We want a glowing blue strip round the nose of a small quadcopter, so that its pilot can tell front from back.

Datum: centre plane, y forward from the strip's rear ends, z up from the deck. The strip stands on the deck and ends under the roof's edge, at z 7.6 at its rear ends and about 6.8 at the nose tip. The deck's rim runs through (0, 28), (11, 26.6), (17.2, 23.4), (22.5, 17.2) and (25.9, 9.2). The roof's outline overhangs it, through (0, 32), (11.5, 30.3), (18, 26.6), (23.4, 19.6) and (26.7, 10.3); the roof's draft brings its edge 0.1 mm inside this outline. Two 1.6 mm pins rise 2.4 mm from the deck at (±18.6, 16.3). LEDs shine forward from a board 24 wide at y 20.2.

It carries no load but knocks on the nose. Dry air, 0 to 40 °C; 100,000 a year.

The strip must pass light and stand knocks, though the roof's edge is about 0.45 mm ahead of it at the nose tip and meets a flat wall first. So I choose blue polycarbonate; acrylic is as clear but cracks sooner. It is injection moulded in a polished mould, gated at one rear end.

The wall is 1.1 to 1.3 mm thick and leans forward from deck to roof. Its foot lies 0.2 mm inside the deck's rim. Its top lies 0.1 mm inside the roof's outline at the rear ends and about 0.55 mm at the nose tip, where the roof's edge is lower and cuts the lean short. Another 0.1 mm is left under the roof's edge. The rear ends have 1.6 mm rounded corners, so no sharp tip is left to chip.

Two ears, 1.1 mm thick, lie flat on the deck with 1.75 mm holes for the 1.6 mm pins. The pins fix the strip's place and the roof keeps it from lifting, so it needs no screw or glue. The ears sit at the foot of the wall, and the mould opens up and down without a slide.

CAD program (CadQuery, mm):

```python
"""Light band. Here y points to the tail: the brief's y is -38 - y, and its z is z - 29.4."""

import cadquery as cq

WALL = 1.1
SEAM = 0.1                          # gap between mouldings that lie side by side
DECK_Z = 28.3
DECK_TOP = DECK_Z + WALL
WAIST = 19.0
SHOULDER = [(28.7, -36), (29.5, -23), (29.7, -13.5)]
NOSE = [(0, -70), (11.5, -68.3), (18, -64.6), (23.4, -57.6), (26.7, -48.3)] + SHOULDER
CHIN = [(0, -66), (11, -64.6), (17.2, -61.4), (22.5, -55.2), (25.9, -47.2)] + SHOULDER     # the band leans back to this
PLAN, DECK_PLAN = (front + [(WAIST, -7.5)] for front in (NOSE, CHIN))
BAND_END, BAND_TOP_FRONT, BAND_TOP_END, BAND_R = -38.0, 36.2, 37.0, 1.6
BAND_PINS, BAND_PIN_D = [(-18.6, -54.3), (18.6, -54.3)], 1.6


def both_sides(half):
    return [(-x, y) for x, y in reversed(half) if x] + half


def inset(points, d):
    """An anticlockwise outline, moved inward by d."""
    spots = [cq.Vector(x, y) for x, y in points]
    moved = []
    for k, p in enumerate(spots):
        a = (p - spots[k - 1]).normalized()
        b = (spots[(k + 1) % len(spots)] - p).normalized()
        p = p + cq.Vector(-a.y - b.y, a.x + b.x) * (d / (1 + a.dot(b)))
        moved.append((p.x, p.y))
    return moved


def outline(points, z):
    """A smooth curve round the front, closed by straight lines behind the shoulders."""
    spots = [cq.Vector(x, y) for x, y in points]
    tangents = [(spots[2] - spots[1]).normalized(), (spots[-2] - spots[-3]).normalized()]
    return (
        cq.Workplane("XY", origin=(0, 0, z))
        .spline(points[2:-2], tangents=tangents)
        .polyline(points[-2:] + points[:2], includeCurrent=True)
        .close()
        .val()
    )


def band_body(depth=0.0):
    lower = outline(inset(both_sides(DECK_PLAN), depth + 0.2), DECK_TOP)
    upper = outline(inset(both_sides(PLAN), depth + 0.1), BAND_TOP_END)
    return cq.Workplane(obj=cq.Solid.makeLoft([lower, upper], True))


# The light band, seen from the side
band_window = (
    cq.Workplane("YZ")
    .polyline([
        (-72, DECK_TOP),
        (BAND_END - SEAM + 0.2, DECK_TOP),
        (BAND_END - SEAM, BAND_TOP_END - SEAM),
        (-72, BAND_TOP_FRONT - SEAM),
    ])
    .close()
    .extrude(35, both=True)
    .faces(">Y").edges("|X").fillet(BAND_R)
)

ear = (
    cq.Workplane("XY")
    .box(4.6, 4.2, WALL, centered=(True, True, False))
    .translate((0.3, 0, 0))
    .rotate((0, 0, 0), (0, 0, 1), -40)
    .translate((*BAND_PINS[1], DECK_TOP))
)

pin_holes = (
    cq.Workplane("XY", origin=(0, 0, DECK_TOP))
    .pushPoints(BAND_PINS)
    .circle((BAND_PIN_D + 0.15) / 2)
    .extrude(WALL)
)

result = (
    band_body()
    .cut(band_body(WALL + 0.2))
    .intersect(band_window)
    .union(ear)                     # ears
    .union(ear.mirror("YZ"))
    .cut(pin_holes)
)
```
